- Turns with a shaft and carries a magnet that tells a Hall switch when the shaft is at its zero angle.
- Datum: shaft axis; y = 0 at the outer face of a shaft collar, y outward.
- Shaft: 10 mm, running on to y = 20, with a flat 4 mm from the axis. At zero the flat faces forward and 9 degrees upward.
- Switch: its chip is 10 mm behind and 37 mm below the axis, facing outward at y = 0.1. Its plug, next to the chip, stands out to y = 3.1 and the magnet must pass over it.
- Magnet: 6 mm across, 3 mm thick.
- Motion: 0 to 180 degrees at 90 degrees a second; no load but its own weight.
- Must come off for service, and return to the same angle.
- Indoors, dust from litter. One a year.

With no load, the questions are angle and gap. A D-shaped bore, 0.1 mm clear of the shaft all round, takes its angle from the shaft's flat. An M3 set screw in a melted-in insert presses on the shaft opposite that flat, and so draws the bore's flat onto the shaft's; nothing needs setting after service. The hub is 22 mm across, which leaves 5.9 mm of plastic behind the shaft for the 5 mm insert; 20 mm would leave only 4.9 mm.

With a screw on the flat itself, the flag need not return to the same angle: the screw would draw the hub 0.1 mm the other way, which opens the gap at the flat to 0.2 mm, so the flag could be clamped up to about 4 degrees off either way, or 2.7 mm at the magnet.

The arm puts the magnet 38.3 mm from the axis, 114 degrees round from the flat. The magnet sits in a 6.2 mm pocket in a raised boss. Its face is at y = 4: that clears the switch's plug by 0.9 mm and leaves 3.9 mm to the chip. Whether the switch trips cleanly at that gap is to be tested.

It is printed in ABS. Hub, arm and boss all start from one flat outer face, which lies on the print bed, so no supports are needed.

The part in CadQuery (millimetres):

```python
"""Flag. Sits on the shaft's flat outside the collar, and swings its magnet over the Hall switch.

The origin is on the shaft's axis at the flag's outer face, y = 10 in the brief; z runs inward to the collar, and x toward the flat.
"""

import math
import cadquery as cq

PLAY = 0.1  # between bore and shaft, all round
SHAFT_D = 10
SHAFT_FLAT = 4
SCOOP_TILT = 9
FLAG_AT, FLAG_HUB, FLAG_L, FLAG_T, FLAG_W, FLAG_FACE = (-10, -37), 22, 10, 4, 10, 4  # the Hall switch, forward and up from the shaft's axis, and the flag that carries its magnet
FLAG_R, FLAG_TURN = math.hypot(*FLAG_AT), math.degrees(math.atan2(FLAG_AT[1], FLAG_AT[0])) - SCOOP_TILT

arm = (
    cq.Workplane("XY")
    .center(FLAG_R / 2, 0)
    .slot2D(FLAG_R + FLAG_W, FLAG_W)
    .extrude(FLAG_T)
    .union(cq.Workplane("XY", origin=(FLAG_R, 0, 0)).circle(FLAG_W / 2).extrude(FLAG_L - FLAG_FACE))
    .cut(cq.Workplane("XY", origin=(FLAG_R, 0, FLAG_L - FLAG_FACE)).circle(3.1).extrude(-3))  # magnet, its south pole toward the switch
    .rotate((0, 0, 0), (0, 0, 1), FLAG_TURN)
)

bore_r, bore_flat = SHAFT_D / 2 + PLAY, SHAFT_FLAT + PLAY
half_flat = math.sqrt(bore_r**2 - bore_flat**2)
bore = (
    cq.Workplane("XY")
    .moveTo(bore_flat, -half_flat)
    .lineTo(bore_flat, half_flat)
    .threePointArc((-bore_r, 0), (bore_flat, -half_flat))
    .close()
    .extrude(FLAG_L)
)

flag = (
    cq.Workplane("XY")
    .circle(FLAG_HUB / 2)
    .extrude(FLAG_L)
    .union(arm)
    .cut(bore)
    .cut(cq.Workplane("YZ", origin=(0, 0, FLAG_L / 2)).circle(2).extrude(-FLAG_HUB))  # insert and set screw, opposite the flat, draw it onto the shaft's
)

result = flag
```
